The lower run of an oven's mesh belt slides back on two tracks, one under each edge chain. Heights are measured from the shafts' axis, widths inward from the rail's inner face.
- The chain's plates run 34.4 mm below the axis. Chain and rod heads take up 5 to 20 mm of width.
- The track supports 2000 mm of the run. Chain links must enter and leave without catching.
- A liner sheet behind it is welded on over 1466 mm, the middle of which lies 160 mm from mid-length. The liner is fixed to the rail at one point, 90 mm from mid-length.
- Near its ends the track meets the rail's lower lip, with M4 shoulder screws (shoulder 5.5 mm) 930 and 990 mm from mid-length, 44.5 mm below the axis. The rail ends at 53.5 mm.
- The belt weighs 4.7 kg/m and moves at 10 m/min; the air reaches 165 °C.
- 600 a year.

Load is no issue here: 2 m of belt weigh 9.4 kg, so each track bears about 46 N. Heat and sliding decide the design.

I fold an angle from 1.5 mm S235. Its top leg is 22 mm wide; beyond the bend it is flat from 4.5 mm on, so the whole chain lies on flat metal. The other leg reaches down to 52.5 mm, 1 mm short of the rail's edge. The finish is blackening, as chain plates would scrape off paint.

At each end a tongue 16 mm wide runs on and dips by 25° over a 15 mm radius, which leads the links on and off.

The farthest screw is 1080 mm from the fixed point. Over 140 K the steel grows 1080 x 0.000012 x 140 = 1.8 mm there. All four holes are therefore slots of 12 x 6 mm, which leave about 3 mm each way.

The part in FreeCAD (millimetres):

```python
"""Return track."""

import math
import FreeCAD as App
import Part
from FreeCAD import Vector

X = Vector(1, 0, 0)
Y = Vector(0, 1, 0)
Z = Vector(0, 0, 1)
SHEET = 1.5
RAIL_H = 107
LIP_SCREW = 44.5
CHAIN_08B = (12.7, 8.51, 7.75, 11.8, 1.6)
TEETH = 14
BELT_PITCH = CHAIN_08B[0]
BELT_R = BELT_PITCH / 2 / math.sin(math.pi / TEETH)
TRACK_L = 2000
TRACK_W = 22
TRACK_BEND = 3
RAMP_L, RAMP_W, RAMP_R, RAMP_ANGLE = 6, 16, 15, 25
RETURN_SCREWS = [10, 70, TRACK_L - 70, TRACK_L - 10]
TRACK_SLOT = (12, 6)
RETURN_Z = -BELT_R - CHAIN_08B[3] / 2


def folded(corners, t, bend=None):
    """The section of folded sheet. One face runs through corners and the metal lies on its left. The inside radius is a corner's third number, or bend, or t."""
    points = [Vector(*c[:2]) for c in corners]
    ways = [(b - a).normalize() for a, b in zip(points, points[1:])]
    first, final = [Part.LineSegment(points[k], points[k] + Z.cross(ways[k]) * t).toShape() for k in (0, -1)]
    sides = []
    for depth in (0, t):
        side = []
        last = points[0] + Z.cross(ways[0]) * depth
        for corner, point, a, b in zip(corners[1:], points[1:], ways, ways[1:]):
            turn = math.atan2(a.cross(b).z, a.dot(b))
            radius = math.copysign((*corner, bend or t)[2] + t * (turn > 0), turn)
            centre = point - a * (radius * math.tan(turn / 2)) + Z.cross(a) * radius
            start, middle, end = [centre + Z.cross(way) * (depth - radius) for way in (a, (a + b).normalize(), b)]
            side.append(Part.LineSegment(last, start).toShape())
            side.append(Part.Arc(start, middle, end).toShape())
            last = end
        side.append(Part.LineSegment(last, points[-1] + Z.cross(ways[-1]) * depth).toShape())
        sides.append(side)
    return Part.Face(Part.Wire(sides[0] + [final] + sides[1][::-1] + [first]))


def slideway(corners, top):
    """A folded section that the belt slides on, with a ramp at each end. Origin: its middle, at the shafts' height."""
    knee, slope = TRACK_L / 2 + RAMP_L, math.radians(RAMP_ANGLE)
    tip, low = knee + RAMP_L * math.cos(slope), top - RAMP_L * math.sin(slope)

    # Section in the YZ plane, drawn along X
    section = folded(corners, SHEET, TRACK_BEND)
    section.Placement = App.Placement(Vector(-TRACK_L / 2, 0, 0), App.Rotation(Vector(1, 1, 1), 120))
    way = section.extrude(X * TRACK_L)

    # Ramps in the XZ plane, from the top leg's free edge back toward the rail
    ramp = folded([(tip, low), (knee, top, RAMP_R), (-knee, top, RAMP_R), (-tip, low)], SHEET)
    ramp.Placement = App.Placement(Vector(0, TRACK_W, 0), App.Rotation(X, 90))
    return way.fuse(ramp.extrude(Y * -RAMP_W)).removeSplitter()


def slot(x, z):
    """A screw slot along X, through the sheet at y = 0."""
    length, width = TRACK_SLOT
    r = width / 2
    h = length / 2 - r
    a, b = Vector(x - h, 0, z - r), Vector(x + h, 0, z - r)
    c, d = Vector(x + h, 0, z + r), Vector(x - h, 0, z + r)
    outline = Part.Wire([
        Part.LineSegment(a, b).toShape(),
        Part.Arc(b, Vector(x + h + r, 0, z), c).toShape(),
        Part.LineSegment(c, d).toShape(),
        Part.Arc(d, Vector(x - h - r, 0, z), a).toShape(),
    ])
    return Part.Face(outline).extrude(Y * SHEET)


corners = [(TRACK_W, RETURN_Z), (0, RETURN_Z), (0, 1 - RAIL_H / 2)]
top = RETURN_Z
screws = RETURN_SCREWS
z = -LIP_SCREW

angle = slideway(corners, top)
angle = angle.cut([slot(x - TRACK_L / 2, z) for x in screws])

result = angle.removeSplitter()
Part.show(result)
```
